- The ledge on which three balls hold a fuel nozzle's plunger until the tank is full.
- Datum: a shoulder in the aluminium body, plus upward. An 18 mm bore lies above it, a 13.5 mm bore below.
- Plunger: head 13.34 mm across, sliding through the ring with 14 mm of travel.
- Balls: hardened, 5 mm, three at 120°. Held out, their centres stand 5.9 mm from the axis and 8.3 mm above the shoulder; they may settle up to 0.5 mm.
- Released, the centres move in to 4.1 mm. Nothing else pushes the balls inward.
- Load: 200 N downward in all, over thousands of trips, greased.
- Must not come loose. 20,000 a year.

Small balls on an edge would dent aluminium, so the ledge is a separate ring of 420 stainless, turned, hardened and ground.

Its top inner edge is a ramp, 1 mm wide and 30° from flat. The balls touch it about 7.2 mm from the axis, near its middle, after settling a little under 0.5 mm. The slope turns the load inward: 200 x tan 30° = 115 N in all, which drives the balls in as soon as they are free to move.

The bore is 13.5 mm, in line with the body's. It guides the plunger's head, and released balls, which reach 6.6 mm from the axis, pass with 0.15 mm to spare.

The ring is 6 mm high, which brings the ramp up to the balls. Outside it is 18.04 mm, a press fit, with a lead at the lower edge. The load pushes it onto its shoulder, so the press only has to keep it there.

The model, in FreeCAD:

```python
"""Latch ring."""

from math import radians, tan

import FreeCAD as App
import Part
from FreeCAD import Vector

PLUNGER_HEAD_D = 13.5
RING_D = 18
RING_PRESS = 0.04
RING_H = 6
RING_RAMP = 30


bore, r, ramp = PLUNGER_HEAD_D / 2, (RING_D + RING_PRESS) / 2, tan(radians(RING_RAMP))
profile = Part.makePolygon([
    Vector(bore + 0.3, 0, 0),
    Vector(r - 0.3, 0, 0),
    Vector(r, 0, 0.8),
    Vector(r, 0, RING_H),
    Vector(bore + 1, 0, RING_H),
    Vector(bore, 0, RING_H - ramp),
    Vector(bore, 0, 0.8),
    Vector(bore + 0.3, 0, 0),
])
ring = Part.Face(profile).revolve(Vector(0, 0, 0), Vector(0, 0, 1), 360)

result = ring
Part.show(result)
```
